The mains cord of a travelling cutting carriage has to be held up, clear of hot plate and sparks.
- The support plugs into a level socket, 12.1 mm bore and 16 deep, at the side of the machine. Take the socket's mouth and axis as the datum.
- An M5 set screw enters the socket level and square to its axis, parallel to the rail, 8 mm in from the mouth. As one faces the mouth, it comes from the left.
- The 7 mm cord must lie at least 200 mm above the socket's axis and 80 mm or more out from its mouth, and must not slide off outwards.
- The cord may tug with 10 N in any direction, also along the rail, and the support must not swing round.
- It must come off for transport.
- 2,000 machines a year, one on each.

One length of steel tube does this without a joint: 12 mm outside with a 1.5 wall, and three bends in one plane. It leaves the socket level, turns up 59 mm out, and turns outwards again 230 mm above the socket. The cord lies on that arm, 83 to 119 mm out. The last bend turns the end up, 48 mm above the arm, so the cord cannot slide off outwards. Inwards the tube alone would not hold it: the arm rounds off downwards from 83 mm, and a 10 N tug toward the machine could drop the cord to the socket's level. So a releasable cable tie, 4.8 mm wide, holds the cord down on the arm, 112 mm out. Merely pulled tight round the smooth arm, the tie might slide inwards too, so it passes through a level 5.2 mm cross hole in the arm and then round the cord. The hole's edges are broken, to spare the tie, which is opened to free the cord for transport. All bends have a radius of 24, twice the tube's diameter, so one former serves.

Swinging is the hard load. A 10 N tug along the rail, 230 mm up, twists the tube in its socket with 2.3 N m, and friction under a screw's point might let go. So the near wall has a 5.2 mm hole. The screw passes through it as a key and bears on the far wall. The hole's edge then takes about 440 N, or 58 MPa on 5 × 1.5 mm, which mild steel carries. Zinc plating keeps off rust.

The model, in CadQuery:

```python
"""Hose pole, which holds up the mains cord.

The middle of the socket's mouth is at (-66, 0, 170). -X points out of the socket, Z is up, and the set screw comes from +Y.
"""

import cadquery as cq

HOLDER_ENDS = (-66, 8)
POLE_Z, POLE_X, POLE_TOP, POLE_D, POLE_R, POLE_SEAT, POLE_ARM = 170, -125, 400, 12, 24, 16, 60
POLE_WALL, POLE_HOLE = 1.5, 5.2  # the set screw passes the near wall as a key and bears on the far one
POLE_TIE_X = -178  # here a cable tie passes through the arm, by a hole of the same size, and round the cord
POLE_SCREW = (HOLDER_ENDS[0] + 8, 0, POLE_Z)
POLE_START = HOLDER_ENDS[0] + POLE_SEAT - 0.5

path = (
    cq.Workplane("XZ")
    .moveTo(POLE_START, POLE_Z)
    .lineTo(POLE_X + POLE_R, POLE_Z)
    .tangentArcPoint((-POLE_R, POLE_R))
    .lineTo(POLE_X, POLE_TOP - POLE_R)
    .tangentArcPoint((-POLE_R, POLE_R))
    .lineTo(POLE_X - POLE_ARM, POLE_TOP)
    .tangentArcPoint((-POLE_R, POLE_R))
    .lineTo(POLE_X - POLE_ARM - POLE_R, POLE_TOP + 2 * POLE_R)
)

pole = (
    cq.Workplane("YZ", origin=(POLE_START, 0, POLE_Z))
    .circle(POLE_D / 2)
    .circle(POLE_D / 2 - POLE_WALL)
    .sweep(path)
)

screw_hole = cq.Workplane("XZ", origin=POLE_SCREW).circle(POLE_HOLE / 2).extrude(-POLE_D)
tie_hole = (
    cq.Workplane("XZ", origin=(POLE_TIE_X, 0, POLE_TOP))
    .circle(POLE_HOLE / 2)
    .extrude(POLE_D, both=True)  # through both walls
)

result = pole.cut(screw_hole).cut(tie_hole)
```
